Under the chin of a small drone hangs a tilting camera, and this piece carries its right-hand end; 200,000 a year. From the tilt axis and the craft's mid-plane: the housing's side is 10.0 mm out, with an eye 8.35 across and 2 deep, and as the camera turns through 90° it sweeps up to 10.7 behind the axis. The chin's flat underside is 15.5 above the axis and offers a 1.4 mm screw pilot 20 out and 8 behind, and a pocket 1.4 deep from 10.2 to 16.8 out and 11.4 to 13.6 behind; a second bracket carries the left end and may be braced against at the mid-plane. The camera weighs less than 9 g, but hands will squeeze it.

A trunnion, an arm up to the chin and a brace are all needed, and all can be drawn along the tilt axis, so one straight-pull ABS moulding does it. The trunnion is about 8.1 mm across and reaches 1.7 mm into the housing's eye. It is bored out to a wall of about 1 mm, so that it doesn't sink, and has a slot in its side.

Behind it a stepped disc, hollowed to 1.1 mm walls but for its outermost step, runs into the arm. That step is solid, up to 3 mm thick, and may show a sink mark. A 2 mm flange lies under the chin. Its screw hole would lie across the draw, so it is a slot open to the outside, which needs no slide. A tenon in the chin's pocket then keeps the cheek from sliding out along that slot or turning about the screw.

An L-shaped beam runs to the mid-plane, 11 mm behind the axis and so clear of the camera. It butts against the left bracket when a hand squeezes the two together.

The part in FreeCAD (millimetres):

```python
"""Right cheek. x = 0 is the craft's mid-plane, and the tilt axis lies at y = -65.5, z = 22.7; +y is behind, +z is up.
It is drawn on the left, at +x, and mirrored to the right at the end."""

import math
import FreeCAD as App
import Part
from FreeCAD import Vector

TILT_Y = -65.5
TILT_Z = 22.7
THIN = 1.1
SPLIT = 39.6                             # top of the chin's pocket
CLEAR = 1.9
CHIN_Z = 38.2
CAM_X = 10
TRUNNION_D = 8.2
GEAR_D = 6
GEAR_X = (-3.9, 15.1)
CHEEK_STEPS = [(10.3, 13, 8), (13, 15.3, 7.3), (15.3, 17.2, 5.4)]    # from, to, radius
BRACKET_X, BRACKET_Z, BRACKET_BACK = 16.7, 18.5, -49.5
BRACKET_SCREW, FLANGE_T, TENON_Y = (20, -57.5), 2, (-54, -52)


def slope(length, draft):
    return abs(length) * math.tan(math.radians(draft))


def rect(y0, y1, z0, z1, r=0):
    return [(y1, z0, r), (y1, z1, r), (y0, z1, r), (y0, z0, r)]


def inset(points, by):
    """An anticlockwise outline drawn in on all sides; corner radii follow."""
    out = []
    for a, p, b in zip(points[-1:] + points, points, points[1:] + points[:1]):
        u = Vector(p[0] - a[0], p[1] - a[1], 0).normalize()
        v = Vector(b[0] - p[0], b[1] - p[1], 0).normalize()
        move = Vector(-u.y - v.y, u.x + v.x, 0) * (by / (1 + u.dot(v)))
        radius = p[2] and max(p[2] - math.copysign(1, u.cross(v).z) * by, 0.2)
        out.append((p[0] + move.x, p[1] + move.y, radius))
    return out


def outline(points):
    """A closed wire through (point, corner radius)."""
    at, corners, edges = [p for p, _ in points], [], []
    for a, p, b, (_, r) in zip(at[-1:] + at, at, at[1:] + at[:1], points):
        u, v = (a - p).normalize(), (b - p).normalize()
        half = u.getAngle(v) / 2
        back = r / math.tan(half)
        middle = p + (u + v).normalize() * (r / math.sin(half) - r)
        corners.append((p + u * back, middle, p + v * back, r))
    for (start, middle, end, r), following in zip(corners, corners[1:] + corners[:1]):
        if r:
            edges.append(Part.Arc(start, middle, end).toShape())
        edges.append(Part.LineSegment(end, following[0]).toShape())
    return Part.Wire(edges)


def prism(points, x0, x1, draft=0.6):
    """A side outline (y, z, corner radius) drawn out from x0 to x1; it narrows by the draft."""
    rings = [(x0, points), (x1, inset(points, slope(x1 - x0, draft)))]
    return Part.makeLoft([outline([(Vector(x, y, z), r) for y, z, r in ring]) for x, ring in rings], True, True)


def turned(profile):
    """A profile (radius, x) revolved about the tilt axis."""
    points = [Vector(x, TILT_Y + r, TILT_Z) for r, x in profile]
    face = Part.Face(Part.makePolygon(points + points[:1]))
    return face.revolve(Vector(0, TILT_Y, TILT_Z), Vector(1, 0, 0), 360)


def bracket_plan():
    """The cheek's arm from the side: back from the disc, and up to the chin."""
    return [(TILT_Y, BRACKET_Z, 0), (BRACKET_BACK, BRACKET_Z, 1.5), (BRACKET_BACK, CHIN_Z, 0), (BRACKET_SCREW[1] - 3.4, CHIN_Z, 0),
            (BRACKET_SCREW[1] - 3.4, TILT_Z + 5.5, 0), (TILT_Y, TILT_Z + 4, 0)]


def cheek_room(wall=THIN):
    (inner, first, r), (_, second, r2), _ = CHEEK_STEPS
    disc = turned([(0, inner - 1), (r - wall, inner - 1), (r - wall - 0.05, first - wall), (r2 - wall, first - wall),
                   (r2 - wall - 0.05, second - wall), (0, second - wall)])
    return [disc, prism(inset(bracket_plan(), wall), inner - 1, BRACKET_X - wall)]


def plain_cheek():
    """Stepped cheek with the trunnion, its arm, half of the cross beam, and the flange and tenon that hold it under the chin."""
    inner = CHEEK_STEPS[0][0]
    steps = [p for x0, x1, r in CHEEK_STEPS for p in ((r, x0), (r - 0.05, x1 - 0.5), (r - 0.5, x1))]
    x, y = BRACKET_SCREW
    cheek = turned([(0, inner), *steps, (0, CHEEK_STEPS[-1][1])]).fuse(prism(bracket_plan(), inner, BRACKET_X))
    cheek = cheek.cut(cheek_room())

    # cross beam, flange and tenon
    beam = [(BRACKET_BACK - 5, BRACKET_Z, 0), (BRACKET_BACK, BRACKET_Z, 1.5), (BRACKET_BACK, 30, 0), (BRACKET_BACK - 1.6, 30, 0),
            (BRACKET_BACK - 1.6, BRACKET_Z + 1.6, 0.4), (BRACKET_BACK - 5, BRACKET_Z + 1.6, 0)]
    cheek = cheek.fuse(prism(inset(beam, 0.1), BRACKET_X - 0.8, 0))
    cheek = cheek.fuse(prism(rect(y - 3.2, y + 3.2, CHIN_Z - FLANGE_T, CHIN_Z - 0.07), BRACKET_X - 0.5, x + 2.6))
    z = CHIN_Z - FLANGE_T - 1
    slot = outline([(Vector(x - CLEAR / 2, y + CLEAR / 2, z), 0.9), (Vector(x - CLEAR / 2, y - CLEAR / 2, z), 0.9),
                    (Vector(x + 4, y - CLEAR / 2 - 0.1, z), 0), (Vector(x + 4, y + CLEAR / 2 + 0.1, z), 0)])
    cheek = cheek.cut(Part.Face(slot).extrude(Vector(0, 0, FLANGE_T + 2)))
    cheek = cheek.fuse(prism(rect(*TENON_Y, CHIN_Z - 0.6, SPLIT - 0.1), inner, BRACKET_X - 0.1))

    # trunnion; its bore and slot are those of the left bracket, which holds the tilt motor and its leads, and stay empty here
    cheek = cheek.fuse(turned([(0, CAM_X - 1.7), (TRUNNION_D / 2 - 0.35, CAM_X - 1.7), (TRUNNION_D / 2 - 0.05, CAM_X - 1.4),
                               (TRUNNION_D / 2 + 0.03, BRACKET_X - 0.8), (0, BRACKET_X - 0.8)]))
    cheek = cheek.cut(turned([(0, 8), (GEAR_D / 2 + 0.4, 8), (GEAR_D / 2 + 0.1, 8.7), (GEAR_D / 2 + 0.04, GEAR_X[1]), (1.9, GEAR_X[1]),
                              (1.9, GEAR_X[1] + 0.6), (0, GEAR_X[1] + 0.6)]))
    cheek = cheek.cut(prism(rect(TILT_Y + 1, TILT_Y + 4.4, TILT_Z - 0.7, TILT_Z + 0.7), 8, GEAR_X[1] + 0.6))
    return cheek.removeSplitter()


result = plain_cheek().mirror(Vector(0, 0, 0), Vector(1, 0, 0))
Part.show(result)
```
